Between two toothed belts in a robot's forearm runs a short upright shaft. This part carries its bearing housing from the underside of the arm's deck and lets the fitter tension a belt. One per robot, 24 a year.

- Deck: four M3 threads on 24 mm along the arm × 66 mm across. An opening between them lets the Ø38 housing through.
- Housing: stands on the part, with four M3 threads on Ø30. Its Ø22 bore holds all but the lowest 2 mm of a 22 × 7 mm ball bearing.
- From below, a Ø16 pulley hub reaches up to 1 mm short of the bearing's inner ring.
- Tensioning travel: 1.5 mm either way along the arm, set with a hooked spring gauge.
- The belt below runs out to 29.5 mm from the shaft, and the deck screws must be reached past it.
- Belt pull up to 120 N.
- Room: 50 mm along the arm, 80 mm across.

Tensioning means sliding, so the plate has four slots, 3.4 mm wide and 6.4 mm long, which give the M3 screws 1.5 mm either way. At (12, 33) mm the screws lie 35 mm from the shaft, outside the belt, and a key reaches them with the belt on. Two Ø4 holes on the plate's cross line take the gauge's hooks; pulling there doesn't twist the plate.

The bearing does the centring. Its lowest 2 mm sit in a Ø22 recess in the plate and the rest in the housing, so the housing's screws can have plain clearance holes. The Ø18 hole below leaves a ledge for the outer ring and 1 mm round the pulley's hub.

The plate is 40 × 76 × 5 mm, milled from 6061 flat bar in two set-ups.

The part in OpenSCAD (millimetres):

```openscad
// Countershaft plate.

$fn = 96;
eps = 0.01;

CLEAR_M3 = 3.4;
SMALL_LEAD = 0.3;

BEARING_D = 22;
TENSION = 1.5;
PLATE_L = 40;
PLATE_W = 76;
PLATE_T = 5;
PLATE_R = 4;
PLATE_SLOTS = [24, 66];
PULL_HOLE = 4;  // for the hooks of a spring gauge
BOSS_SCREWS = ring(30, 4, 45);
BOSS_RELIEF = 18;
BOSS_BEARING_SINK = 2;

// Evenly spaced places on a bolt circle.
function ring(pcd, count, start = 0) =
    [for (k = [0 : count - 1])
        let (t = start + 360 * k / count)
        pcd / 2 * [cos(t), sin(t)]];

// A 45 degree mouth on a hole that runs downward from the face.
module lead_in(d, face, size) {
    translate([0, 0, face - size])
        cylinder(h = size + eps, r1 = d / 2, r2 = d / 2 + size + eps);
}

module rounded(length, width, r) {
    offset(r = r)
        square([length - 2 * r, width - 2 * r], center = true);
}

module slot(length, width) {
    hull()
        for (side = [1, -1])
            translate([side * (length - width) / 2, 0])
                circle(d = width);
}

module plate_slots() {
    for (i = [1, -1], j = [1, -1])
        translate([i * PLATE_SLOTS[0] / 2, j * PLATE_SLOTS[1] / 2])
            slot(CLEAR_M3 + 2 * TENSION, CLEAR_M3);
}

module plate_outline() {
    difference() {
        rounded(PLATE_L, PLATE_W, PLATE_R);
        plate_slots();
        for (side = [1, -1])
            translate([0, side * PLATE_SLOTS[1] / 2])
                circle(d = PULL_HOLE);
        circle(d = BOSS_RELIEF);
        for (spot = BOSS_SCREWS)
            translate(spot)
                circle(d = CLEAR_M3);
    }
}

difference() {
    linear_extrude(PLATE_T)
        plate_outline();
    translate([0, 0, PLATE_T - BOSS_BEARING_SINK])
        cylinder(h = BOSS_BEARING_SINK + eps, d = BEARING_D);
    lead_in(BEARING_D, PLATE_T, SMALL_LEAD);
}
```
